Needed: two a year, to close the open end of a small tape reel.

Datum: the reel's open face, on its axis.
- The reel is 43.2 mm across there, with a spring barrel of 32 mm bore, 13.4 mm deep. The spring in it is 12 mm wide, starts 0.2 mm off the floor and must stay free.
- Two pockets beside the barrel, 18.8 mm from the axis, hold the rolled ends of tape and spring. They are open at this face, and the ends must not climb out.
- Steel tape is wound on the reel's outside, up to radius 23, and must not slip off over this end.
- Two 2.2 mm tapping screws go into the reel, also 18.8 mm from the axis, a quarter turn from the pockets. Their heads are 1.8 mm high.
- The reel turns on a fixed 8 mm arbor, which passes through. The barrel is open here, so the lid's bore is the reel's bearing at this end. A 12 mm clip on the arbor, 1.8 mm beyond the face, keeps the reel on.
- A housing wall stands 4.1 mm beyond the face, and the rear wall 24.6 mm from the axis.
- Side load: only the tape's light rubbing.
- Load on the bore, square to the axis: about 65 N, when a tug of 150 N on the tape meets the reel's outer stop.

This is a flange and a lid in one. A disc of 48 mm diameter stands 1 mm above the fullest coil and keeps the tape on, and clears the rear wall by 0.6 mm; the same disc covers the barrel and both pockets, so the rolled ends can't climb out.

The side load is slight, so 1.6 mm of solid PETG is enough. It ends 0.2 mm short of the arbor's clip, and with the screw heads it takes 3.4 of the 4.1 mm before the housing wall.

A spigot of 31.8 mm, 1 mm high, drops into the barrel and centres the disc, so the screws can have easy 2.5 mm holes. It leaves 12.4 mm of depth, and the 12 mm spring still has 0.2 mm at each side. The arbor passes an 8.3 mm bore, which bears on it over 2.2 mm: 65 N on 8 x 2.2 mm is 3.7 MPa, little for PETG. Printing it on its outer face puts the spigot on top and needs no supports.

The model, in CadQuery:

```python
"""Reel lid. Its outer face is on z = 0 and z points into the reel, whose open face lies at z = 1.6."""

import cadquery as cq

PLAY = 0.3
LEAD_IN = 0.4
DRUM_R = 21.6
REEL_R = 24
REEL_SIDE = 1.6
BARREL_R = 16
REEL_SPIGOT = 1
REEL_SCREW_CLEAR = 2.5
EYE_AT = (BARREL_R + DRUM_R) / 2
ARBOR_D = 8
REEL_SCREWS = [(0, side * EYE_AT) for side in (-1, 1)]

spigot = 2 * BARREL_R - 0.2
lid = (
    cq.Workplane("XY")
    .circle(REEL_R)
    .extrude(REEL_SIDE)
    .faces(">Z")
    .workplane()
    .circle(spigot / 2)
    .extrude(REEL_SPIGOT)
    .faces(">Z")
    .workplane()
    .hole(ARBOR_D + PLAY)
    .faces(">Z")
    .edges()
    .chamfer(LEAD_IN)
    .faces("<Z")
    .workplane()
    .pushPoints(REEL_SCREWS)
    .hole(REEL_SCREW_CLEAR)
)

result = lid
```
